This piece joins the drives of a small search robot to its detector head and carries the electrical lines between them. 10 a year, indoors.

Datum: centre line, midway between the axles; head toward minus x.
- Drive feet: within x ±15, y 32 to 42 each side. Left foot, on y −36: 2 mm dowels at x −10 and 8, M2.5 screws at −5.5 and 3.5. The right foot is the left turned half round.
- Head centre at x −152. Around it: four 2.2 mm screws on a 73 mm circle at 45, 137, 223 and 315 degrees; three M2 standoffs at (15.2, ±14.2) and (−17.2, 0).
- M3 post at x −119.5.
- Jack slots, 3 x 1 mm: crosswise at (5.3, 0) and (11.3, 0), lengthwise at (8.3, −4.7).

The wheels leave 110 mm between them. Blocked drives apply 0.16 N m in pitch. Lifted by the head, it carries 3.7 N at the datum.

Since the piece must carry current as well as load, I make it a circuit board: FR4, 1.6 mm, etched and routed. One flat part then replaces a frame plate and a loom.

The neck is 44 mm wide, with a section modulus of 44 x 1.6² / 6 = 18.8 mm³. Blocked drives stress it to 8.5 MPa. Lifting by the head gives 3.7 N x 117 mm / 18.8 = 23 MPa, which is harmless, though the drives droop about 6 mm.

At the drives the board widens to 85 mm, so each foot rests on it fully out to y 42. The head platform is 62 mm wide with a 42 mm nose radius, which leaves material outside all four skid screws.

The feet's dowels get 2.1 mm holes and locate the drives. The screws beside them only clamp, so theirs are 2.9 mm. The jack's tabs get 3 x 1 mm slots.

The part in CadQuery (millimetres):

```python
"""Boom. Chassis and circuit board in one; its tracks run along the underside."""

import math
import cadquery as cq

head_x = -152
board_t = 1.6
foot_y = 36
foot_screws, foot_dowels, foot_dowel_hole_d = (-5.5, 3.5), (-10, 8), 2.1  # the dowels set each wheel square to the boom
nose_r, platform_w, platform_end = 42, 62, -117
boom_w, cross_w, cross_front, cross_end, boom_corner = 44, 77, -41, 19, 1
ear_w, ear_front = 85, -16  # carry the whole of each foot
post_x = -119.5
jack_tabs, tab_slot = ((-13.7, 0, 90), (-7.7, 0, 90), (-10.7, -4.7, 0)), (3, 1)  # plated slots: place from the mouth, and angle
lug_circle, lug_angles = 73, (45, 137, 223, 315)
pillars = ((15.2, 14.2), (15.2, -14.2), (-17.2, 0))
clear = {1.6: 1.8, 2: 2.2, 2.5: 2.7, 3: 3.2}
frame_hole_d = 2.9  # the dowels locate the drives, so the screws of their feet have room


def polar(r, angle):
    return r * math.cos(math.radians(angle)), r * math.sin(math.radians(angle))


def foot_places(along):
    return [(side * x, -side * foot_y) for side in (1, -1) for x in along]


def boom_holes():
    holes = [(head_x + x, y, clear[2.5]) for x, y in (polar(lug_circle / 2, angle) for angle in lug_angles)]
    holes += [(head_x + x, y, clear[2]) for x, y in pillars]
    holes += [(*at, frame_hole_d) for at in foot_places(foot_screws)] + [(*at, foot_dowel_hole_d) for at in foot_places(foot_dowels)]
    return holes + [(post_x, 0, clear[3])]


nose_x = head_x - math.sqrt(nose_r**2 - (platform_w / 2) ** 2)
far = [(nose_x, platform_w / 2), (platform_end, platform_w / 2), (platform_end, boom_w / 2), (cross_front, boom_w / 2), (cross_front, cross_w / 2),
       (ear_front, cross_w / 2), (ear_front, ear_w / 2), (cross_end, ear_w / 2)]
near = [(x, -y) for x, y in reversed(far)]
boom = (
    cq.Workplane("XY")
    .polyline(far + near)
    .threePointArc((head_x - nose_r, 0), far[0])
    .close()
    .extrude(board_t)
    .edges("|Z")
    .edges(cq.selectors.BoxSelector((head_x, -ear_w, -1), (cross_end + 1, ear_w, board_t + 1)))
    .fillet(boom_corner)
)
for x, y, d in boom_holes():
    boom = boom.moveTo(x, y).circle(d / 2).cutThruAll()
for x, y, angle in jack_tabs:
    boom = boom.moveTo(cross_end + x, y).slot2D(*tab_slot, angle).cutThruAll()

result = boom
```
